- Job: the clear container of a 25 mL laboratory sample vial. It holds 25 mL with the neck empty.
- Neck, measured down from the rim: right-hand round thread, one start, pitch 3.175 mm, 1.5 turns, starting at 1.2 mm; 23.7 mm over the thread, 21.5 mm at its root. The shoulder begins at 9.8 to 10.6 mm. Mouth at least 13.11 mm.
- A soft, flat disc in the cap, 21.4 mm across, seals on the top of the rim. The cap presses down there with up to 430 N and pulls up under the thread.
- The lined cap weighs 4.4 g and stands 2.9 mm above the rim.
- Tray cell 31 mm square, lid 82 mm above its floor.
- At most 25 g. Stands empty and capped on a 10 degree slope.
- Meets water, ethanol, solvents, steam at 121 °C.
- 1,000,000 a year.

Solvents, steam and a clear view call for borosilicate glass. Drawn tube, flame-formed and annealed, gives an even 1.2 mm wall and about 18.4 g.

At 27.5 mm across and 71.5 mm high, the straight bore holds 27.4 mL. With the cap it stands 74.4 mm high, under the lid.

The shoulder slopes at 30 degrees, and the neck begins to flare 10.2 mm below the rim, mid-range. An 18 mm bore leaves 1.75 mm of glass at the thread root. The thread is drawn as a plain 24 mm band over its 1.5 turns.

Polished 0.5 mm radii leave a flat sealing land from 19 to 20.5 mm, wholly under the disc. It carries 430 / 46.5 = 9 MPa in compression.

The base rises 0.5 mm in the middle, so the vial stands on a ring 21.5 mm across. Inside corners are rounded, which suits flame forming and rinsing.

CAD program (FreeCAD, mm):

```python
"""Vial, standing on z = 0 with its rim up, at z = VIAL_H."""

import FreeCAD as App
import Part
from FreeCAD import Vector
from math import radians, sin, tan

THREAD_D = 24
PITCH = 3.175  # 8 to the inch, one start, right hand
TURNS = 1.5  # of thread on the neck, all in mesh when the cap is tight
FLANK_H = 0.7  # root to crest along the axis
BODY_D = 27.5
VIAL_H = 71.5
WALL = 1.2
HEEL_R = 3
DISH_H = 0.5  # the base is drawn in, so that the vial stands on a ring
DISH_TOP_D, DISH_D, DISH_R = 8, 18, 20
SHOULDER_ANGLE = 30
SHOULDER_R = 3.5
NECK_H = 10.2  # GPI 24-400, rim to where the neck flares into the shoulder
NECK_D = 21.5  # GPI 24-400, root of the thread
NECK_R = 1.2
BORE_D = 18
RIM_R = 0.5  # fire-polished
THREAD_DROP = 1.2  # GPI 24-400, rim to the root of the first flank
FLANK_R = 0.5  # at both ends of the thread
THREAD_TOP = VIAL_H - THREAD_DROP - FLANK_H
THREAD_FOOT = THREAD_TOP - TURNS * PITCH


def half_section(corners):
    """A face in the XZ plane through corners (r, z), or (r, z, radius) where one is rounded."""
    points = [Vector(corner[0], 0, corner[1]) for corner in corners]
    edges = []
    start = points[0]
    for i in range(1, len(corners)):
        point, radius = points[i], corners[i][2:]
        if radius:
            back = (points[i - 1] - point).normalize()
            ahead = (points[(i + 1) % len(points)] - point).normalize()
            half_angle = back.getAngle(ahead) / 2
            reach = radius[0] / tan(half_angle)
            middle = point + (back + ahead).normalize() * (radius[0] / sin(half_angle) - radius[0])
            arc_start, arc_end = point + back * reach, point + ahead * reach
            edges.append(Part.LineSegment(start, arc_start).toShape())
            edges.append(Part.Arc(arc_start, middle, arc_end).toShape())
            start = arc_end
        else:
            edges.append(Part.LineSegment(start, point).toShape())
            start = point
    edges.append(Part.LineSegment(start, points[0]).toShape())
    return Part.Face(Part.Wire(edges))


def vial_profiles():
    """The corners of the outside and of the inside of the glass, from the middle of the base to the rim."""
    body, neck, crest, bore = BODY_D / 2, NECK_D / 2, THREAD_D / 2, BORE_D / 2
    slope, mitre = tan(radians(SHOULDER_ANGLE)), tan(radians(45 - SHOULDER_ANGLE / 2))
    root = VIAL_H - NECK_H - NECK_R * mitre
    knee = root - (body - neck) * slope
    inner_knee = knee - WALL * mitre
    outside = [
        (0, DISH_H), (DISH_TOP_D / 2, DISH_H, DISH_R), (DISH_D / 2, 0, DISH_R), (body, 0, HEEL_R),  # base
        (body, knee, SHOULDER_R), (neck, root, NECK_R),  # shoulder
        (neck, THREAD_FOOT - FLANK_H, FLANK_R), (crest, THREAD_FOOT, FLANK_R),  # GPI 24-400 thread
        (crest, THREAD_TOP, FLANK_R), (neck, THREAD_TOP + FLANK_H, FLANK_R),
        (neck, VIAL_H, RIM_R),  # sealing rim
    ]
    inside = [
        (0, DISH_H + WALL), (DISH_TOP_D / 2, DISH_H + WALL, DISH_R + WALL), (DISH_D / 2, WALL, DISH_R - WALL),
        (body - WALL, WALL, HEEL_R - WALL), (body - WALL, inner_knee, SHOULDER_R - WALL),
        (bore, inner_knee + (body - WALL - bore) * slope, NECK_R + WALL), (bore, VIAL_H, RIM_R),
    ]
    return outside, inside


outside, inside = vial_profiles()
section = half_section(outside + inside[::-1])
vial = section.revolve(Vector(0, 0, 0), Vector(0, 0, 1), 360)

result = vial
Part.show(result)
```
